A combination pH electrode needs an outer shaft that holds its salt filling, shows the level and protects the glass bulb. Outside it must be 12 mm across, to hang in a 12.3 mm seat by the shoulder of a cap. From that shoulder, the datum, the cap is glued over the shaft's top 26 mm, and the tip must lie 120 to 160 mm below. A 5 mm glass stem comes down the middle, with a 7.5 mm bulb that has to fit inside the bore's lower end. Rubber seals, 10.4 mm across and 6 mm long, close the bore above the bulb and near the top. The filling goes in 13 mm above the shoulder, through a 7 mm window in the cap. Samples are water-based, acid to alkaline, and must reach the bulb freely; the tip is sometimes knocked on beakers. Yearly need: 5,000.

Clear, tough and a standard 12 mm across: polycarbonate tube does all three, and it comes as stock. Moulding would need a core 10 mm thick and 171 mm long, which bends. Glass would chip at the tip. Polycarbonate does suffer from strong solvents, but the samples are water-based. Long soaks in strong alkali attack it too, which I accept.

With a 1 mm wall the bore is 10 mm, which takes the 7.5 mm bulb and squeezes the 10.4 mm seals by 0.2 mm a side. The tube is sawn to 171 mm: 26 mm in the cap and 145 mm below the shoulder.

A 6.35 mm ball mill, run across the tip, cuts two opposite notches, 14 mm deep with round ends. The two prongs left between them guard the bulb, while sample flows in and air escapes up to the lower seal, which sits at the notches' top. A 3 mm fill hole is drilled in one side, well inside the cap's window, so that glue stays away from it.

CAD program (FreeCAD, mm):

```python
"""Electrode body."""

import FreeCAD as App
import Part
from FreeCAD import Vector

SHAFT, SHAFT_WALL, TIP, SHAFT_TOP = 12, 1, -145, 26  # electrode 12
GUARD_NOTCH, GUARD_DEPTH = 6.35, 14
FILL = 3
FILL_Z = 13


def disc(d, z0, z1):
    """Round bosses or holes."""
    return Part.makeCylinder(d / 2, z1 - z0, Vector(0, 0, z0))


def cross_holes(spots, d, y0, y1):
    """Holes along y."""
    return [Part.makeCylinder(d / 2, y1 - y0, Vector(x, y + y0, z), Vector(0, 1, 0)) for x, y, z in spots]


def tube(d, wall, z0, z1):
    return disc(d, z0, z1).cut(disc(d - 2 * wall, z0, z1))


body = tube(SHAFT, SHAFT_WALL, TIP, SHAFT_TOP)

# two notches leave a guard round the bulb, and let the air out from under the seal
r = GUARD_NOTCH / 2
top = TIP + GUARD_DEPTH
a = Vector(-r, -SHAFT, top - r)
b = Vector(-r, -SHAFT, TIP - GUARD_DEPTH)
c = Vector(r, -SHAFT, TIP - GUARD_DEPTH)
d = Vector(r, -SHAFT, top - r)
plan = Part.Wire([
    Part.LineSegment(a, b).toShape(),
    Part.LineSegment(b, c).toShape(),
    Part.LineSegment(c, d).toShape(),
    Part.Arc(d, Vector(0, -SHAFT, top), a).toShape(),
])
body = body.cut(Part.Face(plan).extrude(Vector(0, 2 * SHAFT, 0)))

body = body.cut(cross_holes([(0, 0, FILL_Z)], FILL, 0, SHAFT))

result = body
Part.show(result)
```
